A sliding pinion selects what a toy robot's motor drives. It sits on the end of a 2 mm steel shaft with two flats, 1.5 mm across, and moves 4 mm with it while turning.

Take the outer face of the fixed nylon sector as zero and count inward. The sector fills 0 to 1.8. The nylon crank gear starts at 4.2, and a ring of internal teeth at 4.4. Sector and crank gear have 52 teeth, module 0.5, with their axis 15.5 from the shaft; the sector's tips reach a radius of 13.4. With the shaft out, its flats end at 2.3. A light spring bears on the pinion's inner face.

The pinion must never be in the sector and the crank gear together. Torque is 0.016 N m at most. Make 100,000 a year.

A centre distance of 15.5 with 52 teeth leaves 10 for the pinion. They are shifted +0.3 to lessen the undercut.

Between sector and crank gear there are 4.2 − 1.8 = 2.4 mm. I make the teeth 2.2 wide, so the pinion is free of one for 0.2 mm before it meets the other. Both ends are chamfered 0.3, so that it finds its way into mesh while turning.

At full torque the teeth carry 0.016 / 0.0025 = 6.4 N. In the sector 1.7 mm of them is engaged, which gives about 25 MPa. Moulded acetal bears that and runs well on nylon.

Teeth alone would be a short seat for a pressed shaft, so a hub adds 2.2 mm on the outer side. It slides past the sector's teeth, where there is 15.5 − 13.4 = 2.1 mm of radius; at 3.7 mm diameter it clears them by 0.2. The bore has matching flats, 0.06 tight.

The part in CadQuery (millimetres):

```python
"""Shift pinion: slid out it rolls round the fixed sector; slid in it drives the crank gear, and the ring of internal teeth as far as that reaches.
Z points inward from the outer end of the teeth, which lies 0.1 inward of the sector's outer face when the shaft is out; the hub is below zero."""

import math
import cadquery as cq

GRIP = 0.06
LEAD = 0.3  # lead-in chamfer
SHAFT_D = 2.0
SHAFT_FLATS = 1.5
MODULE, PRESSURE_ANGLE, SHIFT, BACKLASH = 0.5, 20, 0.3, 0.12
PINION_TEETH = 10
PINION_HUB_D = 3.7
PINION_HUB_L = 2.2


def polar(radius, angle):
    """A place at a radius, so many degrees anticlockwise from +Y."""
    return -radius * math.sin(math.radians(angle)), radius * math.cos(math.radians(angle))


SHIFT_PINION_FACE = 2.2


def toothed(teeth, shift, backlash=BACKLASH / 2, top=1.0):
    """An involute gear's outline, with a tooth straight up."""
    pitch, pressure = MODULE * teeth / 2, math.radians(PRESSURE_ANGLE)
    base, root, tip = pitch * math.cos(pressure), pitch - MODULE * (1.25 - shift), pitch + MODULE * (top + shift)

    def half(radius):
        roll = math.acos(min(base / radius, 1))
        thickness = MODULE * (math.pi / 2 + 2 * shift * math.tan(pressure)) - backlash
        return math.degrees(thickness / (2 * pitch) + math.tan(pressure) - pressure - math.tan(roll) + roll)

    middle, step = (base + tip) / 2, 360 / teeth
    outline = cq.Workplane("XY").moveTo(*polar(root, -half(root)))
    for angle in (k * step for k in range(teeth)):
        outline = (
            outline.lineTo(*polar(base, angle - half(base)))
            .threePointArc(polar(middle, angle - half(middle)), polar(tip, angle - half(tip)))
            .lineTo(*polar(tip, angle + half(tip)))
            .threePointArc(polar(middle, angle + half(middle)), polar(base, angle + half(base)))
            .lineTo(*polar(root, angle + half(root)))
            .lineTo(*polar(root, angle + step - half(root)))
        )
    return outline.close()


def flatted(d, flats, height):
    """A circle with two flats."""
    r, y = d / 2, flats / 2
    x = math.sqrt(r**2 - y**2)
    return (
        cq.Workplane("XY", origin=(0, 0, height))
        .moveTo(-x, -y)
        .lineTo(x, -y)
        .threePointArc((r, 0), (x, y))
        .lineTo(-x, y)
        .threePointArc((-r, 0), (-x, -y))
        .close()
    )


def flatted_bore(d, flats, mouth, end):
    """The seat of a shaft's flatted end, which is pressed in up to the shoulder of its flats."""
    lead = mouth + math.copysign(LEAD, end - mouth)
    bore = flatted(d - GRIP, flats - GRIP, mouth).extrude(end - mouth)
    lead_in = cq.Solid.makeLoft(
        [flatted(d + LEAD, flats + LEAD, mouth).val(), flatted(d - GRIP, flats - GRIP, lead).val()]
    )
    return bore, lead_in


def pinion(face):
    """A pinion of ten teeth, chamfered at both ends so that it slides into mesh while it turns."""
    tip = MODULE * (PINION_TEETH / 2 + 1 + SHIFT) + 0.05
    blank = (
        cq.Workplane("XZ")
        .polyline([(0, 0), (tip - 0.8, 0), (tip, 0.3), (tip, face - 0.3), (tip - 0.8, face), (0, face)])
        .close()
        .revolve(360, (0, 0), (0, 1))
    )
    hub = cq.Workplane("XY").circle(PINION_HUB_D / 2).extrude(-PINION_HUB_L)
    return toothed(PINION_TEETH, SHIFT, top=0.9).extrude(face).intersect(blank).union(hub)


bore, lead_in = flatted_bore(SHAFT_D, SHAFT_FLATS, SHIFT_PINION_FACE, -PINION_HUB_L)

result = pinion(SHIFT_PINION_FACE).cut(bore).cut(lead_in)
```
